On top of a servo motor a box joins the machine's cables to the winding and the sensor. The datum is the centre of its underside, x toward the motor's rear. The housing below has M4 threads at x -30 and 20, y ±26, each in a bare seat 8.4 mm wide and 0.8 mm deep, and two cable windows: an oval of 22 x 36 mm at (-21, 0) and a 16 mm hole at (13, 10). A sponge gasket, 2 mm thick, is squeezed to 1.35 mm. Over the windows, rubber grommets line the box's floor; they take holes of 23 x 37 mm and 18 mm in a 3 mm panel. Two receptacles face sideways, with square flanges of 44.5 and 38.1 mm and barrels of 34.9 and 28.6 mm. Four M3 screws hold each flange, 34.9 mm apart along the sides of the larger and 29.4 mm on the smaller. Inside go the leads' plug, its socket on M4 screws 32.7 mm apart, and the frame's 4 mm² earth wire. A lid closes the top; together they have 70 mm of height. Splashes, about 90 °C, 2,000 a year.

Walls, posts and bosses in one thin shell suit die casting in A380, with 3 mm walls and a slide for the receptacles' side. The sunk panels front and back are thinner, 2.1 to 2.5 mm, and the receptacles' pad is about 8 mm thick, which gives their screws thread.

The two flanges stand side by side, 42 mm between centres, on a raised pad, which leads to a box 92 mm long. The larger flange just fits under the 3 mm rim, so the box is 48 mm high. Its width of 103 mm leaves room behind the receptacles for the plug and its loop of leads.

Four 8 mm feet reach 2.15 mm below the floor: 1.35 mm sets the gasket's squeeze and 0.8 mm enters the housing's seats. They locate the box and, faced bare, carry earth to the frame. The earth wire has its own boss with a milled seat, so no other screw can loosen it. Two posts carry the socket 20.5 mm up.

The part in FreeCAD (millimetres):

```python
"""Terminal box."""

import math
import FreeCAD as App
import Part
from FreeCAD import Vector

CLEARANCE = {3: 3.4, 4: 4.5, 5: 5.5, 6: 6.6, 8: 9}
SKIM = 0.5  # on die castings
CORE_DRAFT = 2
FACE_DRAFT = 3
WALL_DRAFT = 1
GASKET = (2, 1.35)  # sponge: free, and squeezed until the box's feet and the lid's corners bear
FOOT = 8
FOOT_SUNK = 0.8  # in bare seats of the housing, which locate the box and bond it to earth
FOOT_LONG = GASKET[1] + FOOT_SUNK
SCREW_SEAT = (9, 0.4)  # spot faces in the floor
BOX = (92, 103, 48)
BOX_WALL = 3
BOX_CORNER = (4, 9)  # outside, inside
BOX_PANEL = (57, 1)
RIM = (97, 108, 3)
EAR = 11
POST = 8.4
LID_SCREWS = (90, 98)
LID_THREAD = 12
PLUG_WALL = 56
PLUG_PAD = (-40, 45)
PLUG_HEIGHT = 22.5
BOX_SCREWS = [(x, y) for x in (-30, 20) for y in (-26, 26)]
POWER_WAY = dict(at=(-21, 0), hole=23, oval=14)  # each lead's plug passes its way whole
SIGNAL_WAY = dict(at=(13, 10), hole=18, oval=0)
EARTH_AT = (27, 34)
EARTH_BOSS = (9, 13)
BOSS_THREAD = 9  # M4
POLE = (7.9, 24.6, 8)  # pitch, long, engaged
SOCKET_AT = (18, -16, 20.5)  # the middle of its lower edge, toward the receptacle
SOCKET_EAR = (9, 3)  # wide, thick
SOCKET_POST = 8
SOCKET_HOLES = [(side * (3 * POLE[0] + SOCKET_EAR[0]) / 2, SOCKET_EAR[0] / 2) for side in (-1, 1)]
SOCKET_POSTS = [(SOCKET_AT[0] + x, SOCKET_AT[1] + y) for x, y in SOCKET_HOLES]
SIGNAL = dict(x=-19.5, holes=29.4, cutout=29.5)
POWER = dict(x=22.5, holes=34.9, cutout=36)


def slope(degrees):
    return math.tan(math.radians(degrees))


def on_corners(length, width):
    return [(i * length / 2, j * width / 2) for i, j in ((1, 1), (-1, 1), (-1, -1), (1, -1))]


def polygon(points):
    """A closed wire through points."""
    return Part.makePolygon(points + points[:1])


def holes(places, diameter, start, end):
    """Drilled or tapped holes from z = start to z = end."""
    return [Part.makeCylinder(diameter / 2, abs(end - start), Vector(x, y, min(start, end))) for x, y in places]


PITCH = {3: 0.5, 4: 0.7, 5: 0.8, 6: 1, 8: 1.25}


def tap_drill(thread):
    return math.ceil(round(10 * (thread - PITCH[thread]), 3)) / 10


def drilled_depth(thread, depth):
    return depth + 2 * PITCH[thread]


def tapped(places, thread, start, depth):
    """Blind tapped holes from z = start; a negative depth runs toward -z."""
    way = math.copysign(1, depth)
    floor = start + way * drilled_depth(thread, abs(depth))
    return holes(places, thread, start, start + depth) + holes(places, tap_drill(thread), start, floor)


def way_hole(way):
    """A cable way's round or oval hole through the floor."""
    x, y = way["at"]
    radius, half = way["hole"] / 2, way["oval"] / 2
    if not half:
        return Part.makeCylinder(radius, BOX_WALL, Vector(x, y, 0))
    up = Vector(0, 0, 1)
    outline = Part.Wire([
        Part.makeCircle(radius, Vector(x, y + half, 0), up, 0, 180),
        Part.makeLine(Vector(x - radius, y + half, 0), Vector(x - radius, y - half, 0)),
        Part.makeCircle(radius, Vector(x, y - half, 0), up, 180, 360),
        Part.makeLine(Vector(x + radius, y - half, 0), Vector(x + radius, y + half, 0)),
    ])
    return Part.Face(outline).extrude(Vector(0, 0, BOX_WALL))


BOX_ROOM = (BOX[0] - 2 * BOX_WALL, BOX[1] - 2 * BOX_WALL, BOX_CORNER[1])
SHELL_HOLE_DEEP = 13


def shell_screws(shell):
    return [(shell["x"] + x, y) for x, y in on_corners(shell["holes"], shell["holes"])]


def plug_holes(places, diameter):
    """Holes into the plug wall, at (x, height above the receptacles' middle)."""
    return [Part.makeCylinder(diameter / 2, SHELL_HOLE_DEEP, Vector(x, -PLUG_WALL, PLUG_HEIGHT + y), Vector(0, 1, 0))
            for x, y in places]


def rounded(size, z):
    length, width, radius = size
    arcs = [Part.makeCircle(radius, Vector(x, y, z), Vector(0, 0, 1), 90 * k, 90 * k + 90)
            for k, (x, y) in enumerate(on_corners(length - 2 * radius, width - 2 * radius))]
    edges = []
    for arc, following in zip(arcs, arcs[1:] + arcs[:1]):
        edges += [arc, Part.makeLine(arc.Vertexes[-1].Point, following.Vertexes[0].Point)]
    return Part.Wire(edges)


def drafted_block(size, start, end, draft):
    """A rounded block of the given size at z = start, narrowing toward z = end."""
    inset = abs(end - start) * slope(draft)
    end_size = (size[0] - 2 * inset, size[1] - 2 * inset, size[2] - inset)
    return Part.makeLoft([rounded(size, start), rounded(end_size, end)], True, True)


def drafted_posts(places, diameter, start, end, draft):
    """Round posts of the given diameter at z = start, narrowing toward z = end."""
    height = abs(end - start)
    return [Part.makeCone(diameter / 2, diameter / 2 - height * slope(draft), height,
                          Vector(x, y, start), Vector(0, 0, math.copysign(1, end - start)))
            for x, y in places]


def box_room():
    """What the die's core forms."""
    room = drafted_block(BOX_ROOM, BOX[2] + SKIM, BOX_WALL, CORE_DRAFT - 0.5)
    return room.makeFillet(1, [e for e in room.Edges if e.CenterOfMass.z < BOX_WALL + 0.01])


def shell_cores():
    """The two cores on the die's slide."""
    cores = []
    for shell in (SIGNAL, POWER):
        radius = shell["cutout"] / 2 - SKIM / 2
        cores.append(Part.makeCone(radius, radius - SHELL_HOLE_DEEP * slope(CORE_DRAFT), SHELL_HOLE_DEEP,
                                   Vector(shell["x"], -PLUG_WALL, PLUG_HEIGHT), Vector(0, 1, 0)))
    return cores


def terminal_box_casting():
    under = BOX[2] - RIM[2]
    lean = under * slope(WALL_DRAFT)
    casting = drafted_block((*BOX[:2], BOX_CORNER[0]), under, 0, WALL_DRAFT)
    for side in (-1, 1):  # sunk panels, front and back
        x, y = BOX[0] / 2 - BOX_PANEL[1], BOX_PANEL[0] / 2
        sections = [polygon([Vector(side * (x - k), y + k, z), Vector(side * BOX[0], y + k, z),
                             Vector(side * BOX[0], -y - k, z), Vector(side * (x - k), -y - k, z)])
                    for z, k in ((0, lean), (under, 0))]
        casting = casting.cut(Part.makeLoft(sections, True, True))
    posts = drafted_posts(on_corners(*LID_SCREWS), POST, under, 0, WALL_DRAFT)
    # raised pad for the receptacles
    pad = Part.Face(polygon([Vector(PLUG_PAD[0] + lean, -PLUG_WALL, 0), Vector(PLUG_PAD[1] - lean, -PLUG_WALL, 0),
                             Vector(PLUG_PAD[1], -PLUG_WALL, under), Vector(PLUG_PAD[0], -PLUG_WALL, under)]))
    pad = pad.extrude(Vector(0, PLUG_WALL - BOX_ROOM[1] / 2, 0))
    top = BOX[2] + SKIM
    rim = drafted_block((*RIM[:2], EAR / 2), under, top, -CORE_DRAFT)
    ears = drafted_posts(on_corners(*LID_SCREWS), EAR, under, top, -CORE_DRAFT)
    rim = rim.multiFuse(ears).removeSplitter()
    casting = casting.multiFuse(posts + [pad]).removeSplitter()
    casting = casting.fuse(rim).removeSplitter()
    casting = casting.cut(box_room())
    for core in shell_cores():
        casting = casting.cut(core)
    # earth boss and the socket's posts
    bosses = drafted_posts([EARTH_AT], EARTH_BOSS[0], EARTH_BOSS[1] + SKIM, BOX_WALL, -CORE_DRAFT)
    bosses += drafted_posts(SOCKET_POSTS, SOCKET_POST, SOCKET_AT[2], BOX_WALL, -CORE_DRAFT)
    feet = drafted_posts(BOX_SCREWS, FOOT, 0, -FOOT_LONG - SKIM, FACE_DRAFT)
    return casting.multiFuse(bosses + feet).removeSplitter()


box = terminal_box_casting()
box = box.common(Part.makeBox(200, 200, BOX[2] + FOOT_LONG, Vector(-100, -100, -FOOT_LONG)))

cuts = tapped(on_corners(*LID_SCREWS), 4, BOX[2], -LID_THREAD)
cuts += holes(BOX_SCREWS, CLEARANCE[4], -FOOT_LONG, BOX_WALL)
cuts += holes(BOX_SCREWS, SCREW_SEAT[0], BOX_WALL - SCREW_SEAT[1], BOX_WALL)
cuts += holes([EARTH_AT], EARTH_BOSS[0] + 1, EARTH_BOSS[1], EARTH_BOSS[1] + SKIM)  # the earth terminal's bare seat
cuts += tapped([EARTH_AT], 4, EARTH_BOSS[1], -BOSS_THREAD)
cuts += tapped(SOCKET_POSTS, 4, SOCKET_AT[2], -BOSS_THREAD)
cuts += [way_hole(way) for way in (POWER_WAY, SIGNAL_WAY)]
for shell in (SIGNAL, POWER):
    cuts += plug_holes([(shell["x"], 0)], shell["cutout"])
cuts += plug_holes(shell_screws(SIGNAL) + shell_screws(POWER), 3)
for tool in cuts:
    box = box.cut(tool)

result = box.removeSplitter()
Part.show(result)
```
